Flexible circuit strip, 250 mm wide and 0.1 to 0.4 mm thick with wet solder paste on top, enters a placing machine over a fixed table and slides from it onto a suction platform. Measured from the platform's edge (x = 0) against the strip's travel, the table rests on two 30 mm walls with their middles at x = 0 and 352 mm, shares the first with the platform, and ends with the side rails at x = 467; the walls' tops lie 8 mm below the strip, and the rails stand 284 mm apart. A sensor with an M12 x 1 nose 6 mm long is screwed in from below at x = 212 on the middle line and looks up at the strip. The strip is pulled with at most 70 N, and we build 120 tables a year.

The strip rubs over this table all day and must not be scratched or caught. I mill it from 6061 plate and hard-anodise it, because the strip slides on that coat.

The walls leave 8 mm of height, and the plate fills it. At 282 mm wide it has 1 mm of play to each rail, and it stops 0.5 mm short of the platform, so the two can't push each other up.

The upper edge where the strip arrives has a 3 mm chamfer. A strip that comes in a little low runs up it instead of scraping over a sharp corner.

Four M4 screws hold the table from above, under the strip's path. Their recesses are 4.5 mm deep for 4 mm heads, which leaves the heads 0.5 mm below the surface and 3.5 mm of plate to clamp.

The sensor's thread goes right through. With a 6 mm nose the lens stays 2 mm under the strip.

The strip also drags over the rims of the four recesses, the mouth of the sensor's thread and the edge at the platform. Left sharp, each of them could scratch it, so the recesses and that edge have a 0.5 mm chamfer and the thread a countersink 13 mm wide, all smoothed before the coat goes on.

The model, in FreeCAD:

```python
"""Entry table. Here x runs with the strip's travel from the platform's middle, and z up from the floor: the brief's x = 0 is x = -358, and its x counts the other way."""

import FreeCAD as App
import Part
from FreeCAD import Vector

UP = Vector(0, 0, 1)
CLEARANCE = {3: 3.4, 4: 4.5, 5: 5.5, 6: 6.6, 8: 9, 10: 11, 16: 17.5}
CAP_HEAD = {3: (5.5, 2.5), 4: (7, 3), 5: (8.5, 4), 6: (10, 5), 8: (13, 6), 10: (16, 8), 16: (24, 14)}  # across, key


def about(half, middle=0):
    return (middle - half, middle + half)


def inset(span, by):
    return (span[0] + by, span[1] - by)


LINE = 900  # height of the strip above the floor
LANE_HALF = 154
SIDE_RAIL_X = (-825, 1215)
SIDE_RAIL_T = 12
LANE_IN = LANE_HALF - SIDE_RAIL_T
TABLE_Z = (LINE - 8, LINE)
PLATFORM_X = 358
BULKHEADS_X = (-710, -PLATFORM_X, PLATFORM_X, 1088)
TABLE_LEAD_IN = 3
RIM_CHAMFER = 0.5  # on all other edges that the strip slides over; smoothed before the coat goes on
SENSORS = [(-570, 0, TABLE_Z[0]), (395, 60, TABLE_Z[0])]
SENSOR_THREAD = (12, 1)
TABLE_SCREWS = {"d": 4, "grip": 3.5, "sink": 4.5, "y": about(95)}
TABLE_SCREW_X = 8  # either side of a bulkhead's middle


def block(x, y, z):
    return Part.makeBox(x[1] - x[0], y[1] - y[0], z[1] - z[0], Vector(x[0], y[0], z[0]))


def drill(places, way, d, depth):
    return [Part.makeCylinder(d / 2, depth, Vector(p), way) for p in places]


def clear(screws, seats):
    """Clearance holes and counterbores for screws that pass through the part."""
    under = [p - UP * screws["grip"] for p in seats]
    return (drill(under, UP, CLEARANCE[screws["d"]], screws["grip"])
            + drill(seats, UP, CAP_HEAD[screws["d"]][0] + 1, screws["sink"]))


def table_screws(k):
    """Of the table that lies from bulkhead k to the next."""
    return [Vector(x, y, TABLE_Z[0] + TABLE_SCREWS["grip"])
            for x in inset(BULKHEADS_X[k:k + 2], TABLE_SCREW_X) for y in TABLE_SCREWS["y"]]


table = block((SIDE_RAIL_X[0], -PLATFORM_X - 0.5), about(LANE_IN - 1), TABLE_Z)
lead_in = [e for e in table.Edges
           if abs(e.CenterOfMass.x - SIDE_RAIL_X[0]) < 1e-3 and abs(e.CenterOfMass.z - LINE) < 1e-3]
table = table.makeChamfer(TABLE_LEAD_IN, lead_in)
table = table.cut(drill(SENSORS[:1], UP, SENSOR_THREAD[0], LINE - TABLE_Z[0]))
table = table.cut(clear(TABLE_SCREWS, table_screws(0)))
rims = [e for e in table.Edges  # the mouths of the recesses and the thread, and the edge at the platform
        if abs(e.CenterOfMass.z - LINE) < 1e-3 and abs(e.CenterOfMass.y) < LANE_IN - 2
        and e.CenterOfMass.x > SIDE_RAIL_X[0] + TABLE_LEAD_IN + 1]
table = table.makeChamfer(RIM_CHAMFER, rims)

result = table
Part.show(result)
```
